The last gear in the drive of a slow welding carriage, on its rear axle. Positions run along the axle from the retaining clip's inner face, in mm.

- Axle 14 across with a 5 × 5 × 12 key, at 0.8 to 12.8; the key's top is 9 from the axis. The clip is 23 across and stops the gear outward; inward it must be locked.
- Pinion: steel, 22 teeth, module 1, 20°, at 2.8 to 11.8, centre distance 33. Ratio 2:1 down.
- The pinion's bearing cheek reaches to 14.1 from the axle's axis, up to position 2.3. A second cheek starts at 23.8.
- Elsewhere, room to a radius of 23.9.
- Torque 5.1 N m, peak 8.5 N m, at up to 5.7 rpm. Greased, some dust.
- Yearly need: 400.

Ratio and centre distance fix 44 teeth and a tip diameter of 46. Phosphor bronze runs well on a steel pinion at this speed with only grease. The blank is turned, broached for the key and hobbed.

The peak puts 8.5 / 0.022 = 386 N on the teeth. With an 8 mm face the root sees 386 / (8 × 1 × 0.39) = 124 MPa, which the bronze carries. The face lies 0.5 inside the pinion's at each end.

On the clip's side a boss 24 across and 3.3 long reaches the clip. It covers the clip's 23 mm and passes the bearing cheek by 2. On the other side the hub is 28 across and ends 4 short of the second cheek. It leaves 4.7 over the keyway and takes an M4 set screw, square to the key, which locks the gear against its clip.

CAD program (build123d, mm):

```python
"""Gear. Its short boss stops on the axle's clip; the set screw stands square to the key. z = 0 is the teeth's end toward the clip, at position 3.3, and z runs inward."""

import math
from build123d import *

EDGE = 0.5  # lead-in and edge break
NEAR = (0, -1, 0)
UP = (0, 0, 1)
DOWN = (0, 0, -1)
BASE = (Align.CENTER, Align.CENTER, Align.MIN)
AXLE_D = 14
KEY = 5
KEY_TOP = 9.3
CHAIN_X = 60.5
SPROCKET_T = 2.6
HUB_STOP_X = CHAIN_X + SPROCKET_T / 2
MODULE = 1
GEAR_TEETH = 44
BACKLASH = 0.08
GEAR_FACE, GEAR_L, HUB_D, GEAR_X, GEAR_SCREW_Z = 8, 16.5, 28, -58.5, 12.5
GEAR_BOSS, GEAR_BOSS_D = HUB_STOP_X + GEAR_X, 24  # the boss covers its clip and runs clear of the pinion's bearing cheek


def place(at, along=UP, x_dir=None):
    """A place whose z points along the given way."""
    return Location(Plane(at, x_dir=x_dir, z_dir=along))


def broken(corners):
    """An outline whose corners (a, b, c) are chamfered by c."""
    points = []
    for before, corner, after in zip(corners[-1:] + corners, corners, corners[1:] + corners[:1]):
        if len(corner) == 2:
            points.append(corner)
            continue
        for other in (before, after):
            share = corner[2] / math.dist(corner[:2], other[:2])
            points.append(tuple(a + (b - a) * share for a, b in zip(corner[:2], other)))
    return points


def half_section(corners):
    """The sketch of a turned piece, from (radius, z) corners."""
    with BuildSketch(Plane.XZ) as section:
        with BuildLine():
            Polyline(*broken(corners), close=True)
        make_face()
    return section.sketch


def drilled(at, along, d, depth, lead=0):
    """A hole from a point on a face, with a chamfer of lead at its mouth."""
    with Locations(place(at, along)):
        Cylinder(d / 2, depth, align=BASE, mode=Mode.SUBTRACT)
        if lead:
            Cone(d / 2 + lead, d / 2, lead, align=BASE, mode=Mode.SUBTRACT)


def involute_teeth(teeth):
    """Outline of a 20 degree spur gear with a tooth on +x."""
    pitch, pressure = MODULE * teeth / 2, math.radians(20)
    base, root, tip = pitch * math.cos(pressure), pitch - 1.25 * MODULE, pitch + MODULE
    roll = lambda r: math.tan(a := math.acos(min(base / r, 1))) - a
    half = lambda r: (math.pi * MODULE / 2 - BACKLASH) / (2 * pitch) + roll(pitch) - roll(r)
    polar = lambda r, a: (r * math.cos(a), r * math.sin(a))
    radii, step = (max(base, root + 0.3), pitch, tip), 2 * math.pi / teeth
    with BuildSketch() as outline:
        with BuildLine():
            for k in range(teeth):
                rising, falling = ([polar(r, k * step + way * half(r)) for r in radii] for way in (-1, 1))
                feet = [polar(root, k * step + a) for a in (-half(radii[0]), half(radii[0]), step - half(radii[0]))]
                Line(feet[0], rising[0])
                ThreePointArc(*rising)
                ThreePointArc(rising[2], polar(tip, k * step), falling[2])
                ThreePointArc(*falling)
                Line(falling[0], feet[1])
                ThreePointArc(feet[1], polar(root, (k + 0.5) * step), feet[2])
        make_face()
    return outline.sketch


with BuildPart() as gear:
    extrude(involute_teeth(GEAR_TEETH), amount=GEAR_FACE, dir=UP)
    revolve(half_section([(0, -GEAR_BOSS), (GEAR_BOSS_D / 2, -GEAR_BOSS, EDGE), (GEAR_BOSS_D / 2, 0), (HUB_D / 2, 0), (HUB_D / 2, GEAR_L, EDGE), (0, GEAR_L)]), Axis.Z)
    drilled((0, 0, GEAR_L), DOWN, AXLE_D, GEAR_L + GEAR_BOSS, EDGE)
    Box(KEY_TOP, KEY, 2 * GEAR_L, align=(Align.MIN, Align.CENTER, Align.CENTER), mode=Mode.SUBTRACT)
    drilled((0, HUB_D / 2, GEAR_SCREW_Z), NEAR, 4, HUB_D / 2)

result = gear.part
```
